When a door handle is folded away, this small piece on the back of its key lock keeps it down. Origin: the lock's axis, y away from the catch.

The lock's plug ends in a 4.5 mm square, 1.42 long, on a 7 mm shoulder. An M3 screw and an 8 mm washer hold the piece on. A sprung catch, 9.6 wide, has its edge at y -6. The piece must reach about 3 under it when locked, and be wholly clear of it after a quarter turn of the key.

It also has to pass through an opening 19.8 wide and 20 long, centred on the lock, whichever way the key stands. When the handle is pressed shut it pushes the catch's ramp aside. A hand pulling at the locked handle puts 90 N on it, where it meets the catch. Dry indoor use; 2,000 a year.

Reach and width follow from the quarter turn. The bar reaches 9 mm from the axis, which puts 3 mm under the catch. Turning, its tip sweeps a 9 mm radius, and the opening's nearest wall is at 9.9. The bar is 9.5 mm wide, so when it lies across, its flank is at 4.75 mm, 1.25 clear of the catch. Both ends are round.

The 90 N acts about 7.5 mm out and presses the bar against the washer, which supports it to 4 mm. At the washer's edge the bending is 90 x 3.5 = 315 N·mm on a section of 9.5 x 1.52 mm, or about 86 MPa. The weakest section lies further in, where the square hole leaves 9.5 - 4.7 = 4.8 mm of width. Up to the same 315 N·mm reaches it, which makes about 170 MPa. Mild steel DC01 may yield from 140 MPa, so a bar of DC01 could bend under the pull. It must be cut from S355 instead, which yields at 355 MPa, in the same 1.52 mm thickness.

At 1.52 mm the sheet is also 0.1 mm thicker than the square is long, which lets the screw clamp it. The hole is 4.7 mm square, an easy fit on the plug.

It is a flat blank, laser cut. Tumbling takes off the burr that would scrape the catch's ramp, and zinc plating keeps off rust.

CAD program (FreeCAD, mm):

```python
"""Lock bar. Reaches under the catch, and holds the lever down until the key turns it aside.
Drawn about the lock's axis with its tip towards -y, so here the catch lies on the -y side."""

import FreeCAD as App
import Part
from FreeCAD import Vector

SHEET = 1.52
LOCK_BAR_L = 9
LOCK_BAR_W = 9.5
KEY_SQUARE = 4.5


def tongue(length, width):
    """A round-ended strip that reaches length along y from the centre of its hub."""
    r = width / 2
    end = length - r
    outline = Part.Wire([
        Part.Arc(Vector(-r, 0, 0), Vector(0, -r, 0), Vector(r, 0, 0)).toShape(),
        Part.LineSegment(Vector(r, 0, 0), Vector(r, end, 0)).toShape(),
        Part.Arc(Vector(r, end, 0), Vector(0, length, 0), Vector(-r, end, 0)).toShape(),
        Part.LineSegment(Vector(-r, end, 0), Vector(-r, 0, 0)).toShape(),
    ])
    return Part.Face(outline).extrude(Vector(0, 0, SHEET))


square = KEY_SQUARE + 0.2
key_hole = Part.makeBox(square, square, SHEET, Vector(-square / 2, -square / 2, 0))

lock_bar = (
    tongue(LOCK_BAR_L, LOCK_BAR_W)
    .cut(key_hole)
    .rotated(Vector(0, 0, 0), Vector(0, 0, 1), 180)
)

result = lock_bar
Part.show(result)
```
